This box keeps a robot fish's last tail servo dry at 4 m and is itself a link of the tail. Datum: the joint's axis, x toward the tail, z from the box's rim.

- Servo: 23 x 12 x 24 mm, axis 6 mm from its rear end, 1.15 N m.
- Lid: M2 screws at (-20, ±10.5) and (10.3, 0), reaching 5 mm in; 2 mm dowels at (10.3, ±3.6).
- Stub pin on the axis: 8 mm plug, 4.5 mm deep, from z -31.5; up to 215 N sideways, 2.3 mm below the box, when the fish is lifted by its tail.
- Arm below, at z -39: M3 screws at (-16.5, ±7.5).
- Cable, 3.4 mm, leaving downward at x -12: M7 x 0.75 gland screw, 5.8 mm long, on a 6.2 mm rubber sleeve squeezed to 3.1 mm.
- Skin: a 2.2 mm tapping screw from each flank at x -20, z -35.2.
- The box ahead turns at 17 mm radius about x -38. Behind x -12, stay within 9.7 mm of the middle plane.
- The tail's arm turns on the stub, from z -32.5 to -35.5, with an eye of 6 mm radius; the tail's post passes 14 mm behind the axis.

100 a year.

The narrow waist rules the section. The servo's pocket is 12.2 mm wide; an O-ring groove 1.5 mm wide with 0.8 mm of land on either side makes the wall 3.1 mm, so the box stays within 9.2 mm of the middle. The groove is 0.75 mm deep and squeezes a 1 mm cord by a quarter.

Only the front lobes are wider, to take screws for lid and skin. Between them the face is hollowed to 17.8 mm about the joint ahead, which clears the turning box by 0.8 mm.

The pocket is 25.4 mm deep and sinks the servo 1.4 mm. On the axis, 1.6 mm of floor remains over the 7.9 mm hole into which the stub is pressed. The 215 N press on that hole with 215 / (7.9 × 4.5) = 6 MPa, and some 36 more from the stub's tilt, which must be tested. A heel under the front holds the gland's thread and sleeve bore, and two legs reach the arm at z -39, leaving the cable free between them.

Acetal is milled from the block: it takes up little water, holds threads and needs no coating. Relief holes free the pocket's corners for the servo; beside them the land inside the groove narrows to 0.5 mm.

CAD program (FreeCAD, mm):

```python
"""Small servo box."""

import FreeCAD as App
import Part
from FreeCAD import Vector
import math

J2_X, J3_X = 466, 504  # the tail joints' axes, from the fish's snout


class SMALL_TAPPING:
    pilot = 1.7


LID_GROOVE_W = 1.5
LID_GROOVE_DEPTH = 0.75
SERVO_PLAY = 0.1
SERVO_SUNK = 1.4


class LID_DOWEL:
    depth = 3.5
    tight = 1.95


FOOT_TAP_DEPTH = 8
MOUNT_DEPTH = 5.3


class STUB:
    depth = 4.5
    hole = 7.9


LEAD_HOLE = 3.6
LEAD_WELL = (8, 1)


class NIPPLE:
    d = 7
    pitch = 0.75
    length = 5.8


class PACKING:
    room = 3.1
    floor = 1.2
    boss_r = 5.5


class SMALL:
    case = (23, 12, 24)
    nose = 6
    box_h = 31.5
    land = 0.8
    relief = (3, 1.2)
    corner = 2.5
    front = -20.2
    waist_r = 4.5
    lid_t = 3
    lead_x = -12
    arm_x = J2_X - J3_X
    screw = (2, 8)
    screws = [(-20, 10.5), (-20, -10.5), (10.3, 0)]
    lobe_r = 3
    nose_r = 2.2
    dowel = (10.3, 3.6)
    foot = 39
    foot_screw = (-16.5, 7.5)
    foot_r = 3
    mounts = [(-35.2, -1), (-35.2, 1)]


FAR = 70  # beyond either flank
COARSE = {2: 0.4, 3: 0.5}
ORIGIN, X_AXIS, Z_AXIS = Vector(0, 0, 0), Vector(1, 0, 0), Vector(0, 0, 1)


def peg(x, z, d, y0, y1):
    """A cylinder across the fish."""
    return Part.makeCylinder(d / 2, abs(y1 - y0), Vector(x, min(y0, y1), z), Vector(0, 1, 0))


def pocket(pod):
    """Middle, length and width of the servo's pocket."""
    return pod.nose - pod.case[0] / 2, pod.case[0] + 2 * SERVO_PLAY, pod.case[1] + 2 * SERVO_PLAY


def belt(circles):
    """The outline that wraps the circles (x, y, radius) above the x axis, from +x to -x, and their mirror images; a negative radius is hollow."""
    circles = [*circles, *((x, -y, r) for x, y, r in circles[::-1] if y)]
    runs = []
    for (x0, y0, r0), (x1, y1, r1) in zip(circles, circles[1:] + circles[:1]):
        turn = math.atan2(y1 - y0, x1 - x0) - math.acos(min(max((r0 - r1) / math.hypot(x1 - x0, y1 - y0), -1), 1))
        normal = Vector(math.cos(turn), math.sin(turn), 0)
        runs.append((Vector(x0, y0, 0) + normal * r0, Vector(x1, y1, 0) + normal * r1, Vector(-normal.y, normal.x, 0)))
    edges = []
    for (start, end, heading), (following, _, _) in zip(runs, runs[1:] + runs[:1]):
        if (end - start).Length > 1e-3:
            edges.append(Part.LineSegment(start, end).toShape())
        else:
            end = start
        # the arc's middle lies halfway between its heading and its chord
        chord = following - end
        halfway = heading + chord * (1 / chord.Length)
        middle = end + halfway * (chord.Length / halfway.Length ** 2)
        edges.append(Part.Arc(end, middle, following).toShape())
    return Part.Face(Part.Wire(edges))


def rounded_rectangle(middle, length, width, radius):
    x, y = length / 2 - radius, width / 2 - radius
    return belt([(middle + x, y, radius), (middle - x, y, radius)])


def blend(circle, half_width, radius, way):
    """The hollow circle between a round lobe and a flank at half_width, on the lobe's +x (way 1) or -x side."""
    x, y, r = circle
    return x + way * math.sqrt((r + radius) ** 2 - (half_width + radius - y) ** 2), half_width + radius, -radius


def pod_outline(pod):
    """A servo box from above, about its joint's axis: slim at the waist, where the next shell swings past."""
    rim = 2 * pod.land + LID_GROOVE_W
    waist, lobe = pocket(pod)[2] / 2 + rim, (*pod.screws[0], pod.lobe_r)
    flank = [blend(lobe, waist, pod.waist_r, 1), lobe]
    hollow_front = (pod.arm_x, 0, pod.arm_x - pod.front)  # turns round the large box ahead
    return belt([(*pod.dowel, pod.nose_r), (*relief_holes(pod)[-1], rim + pod.relief[1]), *flank, hollow_front])


def both_sides(x, y):
    return [(x, y), (x, -y)]


def heel(pod):
    """Under the front of a box; it holds the lead's gland."""
    return belt([(pod.lead_x, 0, PACKING.boss_r), (*pod.screws[0], pod.lobe_r + 0.5)])


def legs(pod):
    """The small box has a leg under each lobe, and its lead runs between them."""
    (x0, y0), (x1, y1) = pod.foot_screw, pod.screws[0]
    leg = belt([(math.hypot(x1 - x0, y1 - y0), 0, pod.lobe_r), (0, 0, pod.foot_r)])
    return [leg.rotated(ORIGIN, Z_AXIS, math.degrees(math.atan2(way * (y1 - y0), x1 - x0))).translated(Vector(x0, way * y0, 0))
            for way in (1, -1)]


def seal_line(pod, aside):
    """The middle of the groove round the servo's pocket, moved outwards by aside."""
    middle, length, width = pocket(pod)
    out = pod.land + LID_GROOVE_W / 2 + aside
    return rounded_rectangle(middle, length + 2 * out, width + 2 * out, out + pod.relief[1])


def relief_holes(pod):
    middle, length, width = pocket(pod)
    return [(middle + i * (length / 2 - pod.relief[1]), j * (width / 2 - pod.relief[1])) for i in (-1, 1) for j in (-1, 1)]


def tap_drill(d):
    return d - COARSE[d]


def turned(profile):
    """The profile (radius, z), turned about the z axis."""
    points = [Vector(r, 0, z) for r, z in profile]
    return Part.Face(Part.makePolygon(points + points[:1])).revolve(ORIGIN, Z_AXIS, 360)


def tapped(d, depth):
    """A blind tapped hole, from z = 0 down: the thread at its major diameter, then the drill's run-out and point."""
    core, full = tap_drill(d) / 2, depth + 2 * COARSE[d]
    return turned([(0, 0), (d / 2, 0), (d / 2, -depth), (core, -depth), (core, -full), (0, -full - core * math.tan(math.radians(20)))])


def lid_tap_depth(pod):
    return pod.screw[1] - pod.lid_t + 1


def pocket_depth(pod):
    return pod.case[2] + SERVO_SUNK


def heel_depth(pod):
    return pocket_depth(pod) + LEAD_WELL[1] + PACKING.floor + PACKING.room + NIPPLE.length


def stuffing_box(length):
    """From z = 0 down: the nipple's thread, M7 x 0.75, the plain bore of its sleeve, and the lead's hole."""
    core, floor = (NIPPLE.d - NIPPLE.pitch) / 2, -NIPPLE.length - PACKING.room
    return turned([(0, 0), (NIPPLE.d / 2, 0), (NIPPLE.d / 2, -NIPPLE.length), (core, -NIPPLE.length), (core, floor),
                   (LEAD_HOLE / 2, floor), (LEAD_HOLE / 2, -length), (0, -length)])


def layer(face, top, bottom):
    """The face, drawn at z = 0, as a solid between two depths."""
    return face.translated(Vector(0, 0, -top)).extrude(Vector(0, 0, top - bottom))


pod = SMALL

middle, length, width = pocket(pod)
outline = pod_outline(pod)
box = layer(outline, 0, pod.box_h)
lower = [layer(outline.common(heel(pod)), pod.box_h, heel_depth(pod))]
for leg in legs(pod):
    lower.append(layer(outline.common(leg), heel_depth(pod), pod.foot))
for part in lower:
    box = box.fuse(part)
box = box.removeSplitter()

cuts = [layer(rounded_rectangle(middle, length, width, pod.corner), 0, pocket_depth(pod))]
for x, y in relief_holes(pod):
    cuts.append(Part.makeCylinder(pod.relief[0] / 2, pocket_depth(pod), Vector(x, y, -pocket_depth(pod))))
groove = layer(seal_line(pod, LID_GROOVE_W / 2), 0, LID_GROOVE_DEPTH)
cuts.append(groove.cut(layer(seal_line(pod, -LID_GROOVE_W / 2), 0, LID_GROOVE_DEPTH)))
for x, y in pod.screws:
    cuts.append(tapped(pod.screw[0], lid_tap_depth(pod)).translated(Vector(x, y, 0)))
for x, y in both_sides(*pod.dowel):
    cuts.append(Part.makeCylinder(LID_DOWEL.tight / 2, LID_DOWEL.depth, Vector(x, y, -LID_DOWEL.depth)))
for x, y in both_sides(*pod.foot_screw):
    cuts.append(tapped(3, FOOT_TAP_DEPTH).rotated(ORIGIN, X_AXIS, 180).translated(Vector(x, y, -pod.foot)))
cuts.append(Part.makeCylinder(STUB.hole / 2, STUB.depth, Vector(0, 0, -pod.box_h)))
cuts.append(Part.makeCylinder(LEAD_WELL[0] / 2, LEAD_WELL[1], Vector(pod.lead_x, 0, -pocket_depth(pod) - LEAD_WELL[1])))
gland = stuffing_box(heel_depth(pod) - pocket_depth(pod))
cuts.append(gland.rotated(ORIGIN, X_AXIS, 180).translated(Vector(pod.lead_x, 0, -heel_depth(pod))))
x, out = pod.screws[0][0], pod.screws[0][1] + pod.lobe_r
for z, side in pod.mounts:
    cuts.append(peg(x, z, SMALL_TAPPING.pilot, side * (out - MOUNT_DEPTH), side * FAR))
for tool in cuts:
    box = box.cut(tool)

result = box.removeSplitter()
Part.show(result)
```
